A tapered glass tap plug is held in its barrel by a spring on its threaded tail. The part wanted here closes that tail and compresses the spring. Users take it off by hand to grease the plug.

All distances run outward from the barrel's small end face, which is 14.9 mm across.
- Tail: round thread 8 × 1.5 mm, ending at 13.1 mm.
- Washer: 13.5 mm across, from 0 to 1.5 mm.
- Spring: 10.5 mm outside. It starts at 1.5 mm and must be held 5.5 mm long, however hard the user tightens.
- The tail may sit 0.5 mm nearer or farther and carries this part with it. Touch neither barrel nor washer.
- Tightened by fingers to about 100 N mm.
- Stay within 20 mm diameter and 18 mm from the face.
- Occasional solvent drips; autoclaved at 121 °C.

Quantity: 20,000 a year.

The spring's length must not depend on the user, so the closed cap stops on the tail's end. The spring's seat then lies 7.0 mm from the barrel, which leaves 5.5 mm for the spring. The thread engages over 6.1 mm, about four turns.

The mouth stands 1.2 mm off the barrel. A recess 13.9 mm wide and 1.3 mm deep clears the washer by 1.0 mm. With the tail 0.5 mm nearer, 0.7 and 0.5 mm remain. Should the plug ever stand too proud, the nut meets the plastic washer before the glass.

Polypropylene takes the autoclave, and the part is moulded on an unscrewing core. The mould parts at a 16 mm ridge on the skirt. Beyond it the grip tapers by 3° with 24 flutes, 0.4 mm deep, which release along the pull. The cap is 2.1 mm thick, and the whole nut is 14 mm long.

CAD program (build123d, mm):

```python
"""Nut. Its mouth is at z = 0, 1.2 mm off the barrel's small end face, and z runs outward.

SPRING_X and NUT_X are places from the barrel's middle, negative outward.
"""

from math import radians, tan
from build123d import *

BARREL_L = 30
THREAD_D = 8
WASHER_D = 13.5
WASHER_T = 1.5
SPRING_D = 10.5
FITTED_L = 5.5
NUT_L, NUT_GAP = 14, 1.2
FLOAT = 1  # from nut to washer: less than the gap, so that the nut never rubs on the barrel
SKIRT_R, RIDGE_R, SKIRT_L = 7.7, 8, 3.7
GRIP_R, GRIP_Z, GRIP_DRAFT = 7.2, 4.5, 3
RIBS, FLUTE_R, FLUTE_DEPTH = 24, 0.55, 0.4
SIDE_ROOM, CAP_T = 0.2, 2.1  # round washer and spring, and the closed end
DRAFT = 1
HALF = BARREL_L / 2
SPRING_X = -HALF - WASHER_T
NUT_X = -HALF - NUT_GAP
RECESS_R, RECESS_L = WASHER_D / 2 + SIDE_ROOM, NUT_X - SPRING_X + FLOAT
POCKET_R, POCKET_L = SPRING_D / 2 + SIDE_ROOM, NUT_X - SPRING_X + FITTED_L
GRIP_END_R = GRIP_R - (NUT_L - GRIP_Z) * tan(radians(GRIP_DRAFT))
LEAN = tan(radians(DRAFT))
UPRIGHT = Plane.XZ
NUT = [(SKIRT_R, 0), (RIDGE_R, SKIRT_L), (GRIP_R, GRIP_Z), (GRIP_END_R, NUT_L, 0.6)]
NUT_ROOM = [(RECESS_R + RECESS_L * LEAN, 0), (RECESS_R, RECESS_L, 0.5),
            (POCKET_R + POCKET_L * LEAN, RECESS_L, 0.4), (POCKET_R, POCKET_L, 0.2),
            (THREAD_D / 2 + 0.3, POCKET_L), (THREAD_D / 2, POCKET_L + 0.3), (THREAD_D / 2, NUT_L - CAP_T, 0.5)]


def turned(profile, plane=UPRIGHT):
    """The solid between a profile and its axis."""
    points = [(0, profile[0][1]), *(p[:2] for p in profile), (0, profile[-1][1])]
    with BuildPart(mode=Mode.PRIVATE) as form:
        with BuildSketch(plane) as section:
            Polygon(*dict.fromkeys(points), align=None)
            for r, z, radius in (p for p in profile if len(p) == 3):
                fillet(section.vertices().sort_by_distance((r, z, 0))[0], radius)
        revolve(axis=Axis(plane.origin, plane.y_dir))
    return form.part


flute = Pos(GRIP_R + FLUTE_R - FLUTE_DEPTH, 0, GRIP_Z) * Rot(0, -GRIP_DRAFT, 0) * turned([(FLUTE_R, 0, FLUTE_R - 0.1), (FLUTE_R, NUT_L)])
with BuildPart() as nut:
    add(turned(NUT))
    add(turned(NUT_ROOM), mode=Mode.SUBTRACT)
    with PolarLocations(0, RIBS):
        add(flute, mode=Mode.SUBTRACT)

result = nut.part
```
